All of a palletizing robot's lines enter through one panel at the back of its cast base. Datum: the panel's middle.

The casting offers a flat pad of 320 x 96 mm, from 46 below the datum to 50 above it, with a window of 264 x 46 round the datum, and six M6 threads at 0 and ±146 across, ±31 up. A 2 mm rubber gasket lies between. Right under the pad, the base's foot juts out by 15 mm. The panel carries two heavy-duty sockets side by side, and an air inlet between them. Each socket needs a cutout of 86 x 35 and four M4 screws at 103 x 32; its flange is 113 x 43. The inlet is a bulkhead fitting M16x1, 22 mm across its corners.

Fitters pull plugs here by hand, in cardboard dust. The panel comes off with sockets and inlet still on it. 300 a year.

A flat plate does this, laser-cut from 4 mm S235, tapped and painted. At that thickness M4 gets more than five turns and M16x1 gets four, so nobody has to hold nuts behind the panel.

The outline is 316 x 86 mm, just inside the pad. Six 6.6 mm holes lie 12 mm from its edges. The middle pair matters: without it the gasket would be pressed only at the ends of a 292 mm span.

The sockets sit 72 mm either side of the centre. That leaves 31 mm between their flanges for the inlet, and keeps both cutouts inside the casting's window. The program draws the edges sharp; they must be broken by 0.5 mm before painting, since hands work round them.

CAD program (CadQuery, mm):

```python
"""Connector panel."""

import cadquery as cq

PANEL = (316, 86)
COVER_T = 4
COVER_EDGE = 12
COVER_CORNER = 8
COVER_HOLE = 6.6  # clearance for M6

SOCKET_CUTOUT = (86, 35)
SOCKET_HOLES = (103, 32)
SOCKET_X = 72
SOCKET_THREAD = 4
AIR_INLET = 16

panel = (
    cq.Workplane("XY")
    .rect(*PANEL)
    .extrude(COVER_T)
    .edges("|Z")
    .fillet(COVER_CORNER)
)

# A screw at each corner, and a pair in the middle of a long cover.
cover_holes = (
    cq.Workplane("XY")
    .rarray(PANEL[0] / 2 - COVER_EDGE, PANEL[1] - 2 * COVER_EDGE, 3, 2)
    .circle(COVER_HOLE / 2)
    .extrude(COVER_T)
)

socket_cutouts = (
    cq.Workplane("XY")
    .pushPoints([(-SOCKET_X, 0), (SOCKET_X, 0)])
    .rect(*SOCKET_CUTOUT)
    .extrude(COVER_T)
    .edges("|Z")
    .fillet(2)
)

# Holes tapped right through the panel, at their thread diameters.
socket_points = [
    (way * SOCKET_X + i * SOCKET_HOLES[0] / 2, j * SOCKET_HOLES[1] / 2)
    for way in (-1, 1)
    for i in (-1, 1)
    for j in (-1, 1)
]
socket_holes = (
    cq.Workplane("XY")
    .pushPoints(socket_points)
    .circle(SOCKET_THREAD / 2)
    .extrude(COVER_T)
)
air_inlet = cq.Workplane("XY").circle(AIR_INLET / 2).extrude(COVER_T)

result = (
    panel
    .cut(cover_holes)
    .cut(socket_cutouts)
    .cut(socket_holes)
    .cut(air_inlet)
)
```
